In each of the two walls of a crawler's camera fork stands a post that anchors the M3 screw of a sealed cap above it, and on one side an idler gear also turns on it. The aluminium wall is 7 mm thick with a 6 mm reamed hole, countersunk at 90° to 8.6 mm across on the wet face; counted from its wet face, past which the camera swings at 0.5 mm, the gear's 6 mm bore runs from 7.1 to 11 mm and the cap's inner face lies at 11.5 mm. A recess in that face, 6.8 mm across and 1.15 mm deep, holds an O-ring of 3.1 x 1.6 round the screw, which seals on the post's end. The gear pushes sideways with up to 164 N, the cap's screw pulls outward, the dry side holds gas at 0.3 bar against sewage, and the yearly need is 300.

The screw's pull would draw a plain pressed pin out of the wall. So the post goes in from the wet side and has a countersunk head, 8.2 mm across, that takes the pull. The head ends flush with the wall, because the camera leaves only 0.5 mm there.

The shank is 6.03 mm for a press fit in the 6 mm hole. An O-ring of 4.5 x 1 lies in a groove just behind the head and seals the hole, since a press fit alone may leak.

From the wall's dry face on, the post is 5.96 mm across, so the gear runs freely. The gear's pressure on it is 164 / (5.96 × 3.9) = 7 MPa.

It ends at 11.4 mm, 1.25 mm short of the floor of the cap's recess. This squeezes the 1.6 mm O-ring there by 22%, and the cap still seats on its cover and not on the post. The M3 thread is blind and 5.8 mm deep. Turned 316 is hard enough for the gear and safe in sewage.

The part in build123d (millimetres):

```python
"""Cap post. z runs outward from the fork's middle; the wall's wet face is at z = 23."""

from build123d import *

X, Y, Z = Vector(1, 0, 0), Vector(0, 1, 0), Vector(0, 0, 1)
PITCH = {2: 0.4, 2.5: 0.45, 3: 0.5, 4: 0.7, 5: 0.8, 6: 1, 8: 1.25, 10: 1, 12: 1}  # fine from M10
HEAD_GEAR_W = 3.5
HEAD_MOTOR_SHAFT = 11
CHEEK_X = 23
CHEEK_FLOOR = 30


def seat(point, way, spin=0):
    """A place whose z points along way; its x starts along X, or along Y if way lies along X."""
    start = Y if abs(way.X) > 0.5 else X
    return Plane(point, x_dir=start, z_dir=way).location * Rot(0, 0, spin)


def chamfered(points):
    """The corners of an outline; a third number in a point chamfers that corner."""
    corners = []
    for before, here, after in zip(points[-1:] + points[:-1], points, points[1:] + points[:1]):
        spot = Vector(*here[:2])
        corners += [spot + (Vector(*other[:2]) - spot).normalized() * here[2] for other in (before, after)] if len(here) > 2 else [spot]
    return corners


def outline(points):
    corners = chamfered(points)
    face = Face(Wire.make_polygon(corners))
    return face if face.normal_at().Z > 0 else Face(Wire.make_polygon(corners[::-1]))


def turn(profile):
    """Revolves a profile of radius and height about z."""
    revolve(Plane.XZ * outline(profile), Axis.Z)


def hole(places, steps, thread=None, fit=False):
    """Cuts a round hole at each place; steps are diameter and depth, from the mouth down. Its first diameter may be a thread, or a fit."""
    wall = [(d / 2, -depth) for d, depth in steps]
    shape = Solid.revolve(Plane.XZ * outline([(0, 0), *wall, *([(0, wall[-1][1])] if wall[-1][0] else [])]), 360, Axis.Z)
    with Locations(*places):
        add(shape, mode=Mode.SUBTRACT)


def tap_drill(m):
    return {8: 6.8}.get(m, m - PITCH[m])


def tap(places, m, depth):
    """A blind thread, with the tap drill's run-out under it."""
    core, drilled = tap_drill(m), depth + 1.6 * PITCH[m]
    hole(places, [(m, 0), (m, depth), (core, depth), (core, drilled), (0, drilled + 0.3 * core)], thread=m)


TILT_GEAR_X = CHEEK_X + HEAD_MOTOR_SHAFT - HEAD_GEAR_W
CAP_X = TILT_GEAR_X + HEAD_GEAR_W + 0.5
POST_R, POST_SINK, POST_GROOVE, POST_END = 3.015, 4.3, (CHEEK_X + 1.5, CHEEK_X + 2.9), CAP_X - 0.1  # its sunk head takes the pull of the cap's screw
CAP_POST = [(0, CHEEK_X), (POST_SINK - 0.2, CHEEK_X), (POST_SINK - 0.2, CHEEK_X + 0.2), (POST_R, CHEEK_X + POST_SINK - POST_R), (POST_R, POST_GROOVE[0]), (2.25, POST_GROOVE[0]), (2.25, POST_GROOVE[1]),
            (POST_R, POST_GROOVE[1]), (POST_R, CHEEK_FLOOR - 0.2), (2.98, CHEEK_FLOOR), (2.98, POST_END, 0.3), (0, POST_END)]

with BuildPart() as post:
    turn(CAP_POST)
    tap([seat((0, 0, POST_END), Z)], 3, 5.8)

result = post.part
```
